The pouch cell of a toy quadcopter, 17 mm wide, 26 mm long and 6.5 mm thick, must be cushioned above, below and at both ends through 1.5 m drops. One kind of pad should serve all five places. Two lie under the cell, in a gap of 2.0 mm, on a floor whose air slots take up the middle 6 mm of its length. One stands at each end, where the gap grows from 1.4 mm at the bottom to 2.1 mm higher up. One goes on top, 1.6 mm under a connector 6.2 mm wide. That makes 1,000,000 pads a year.

Five places with gaps between 1.4 and 2.1 mm can share one thickness if the pad is soft, so it is 2 mm double-sided foam tape. It just fills the gap under the cell, and is squeezed by 0.4 mm under the connector and by up to 0.6 mm at the ends. The foam also gives way if the pouch swells a little.

The pad is 14 × 6 mm. Fourteen fits within the cell's width. Six fits the cell's thickness at the ends, nearly covers the connector's width when the pad is turned lengthwise on top, and lets the two floor pads lie clear of the air slots.

One die cuts all of them from the roll, with 1 mm corners.

CAD program (build123d, mm):

```python
"""Cell pad."""

from build123d import *

PAD = (14, 6, 2)  # soft PU foam tape
FOAM_CORNER = 1
size = PAD

with BuildPart() as pad:
    with BuildSketch():
        RectangleRounded(*size[:2], FOAM_CORNER)
    extrude(amount=size[2])

result = pad.part
```
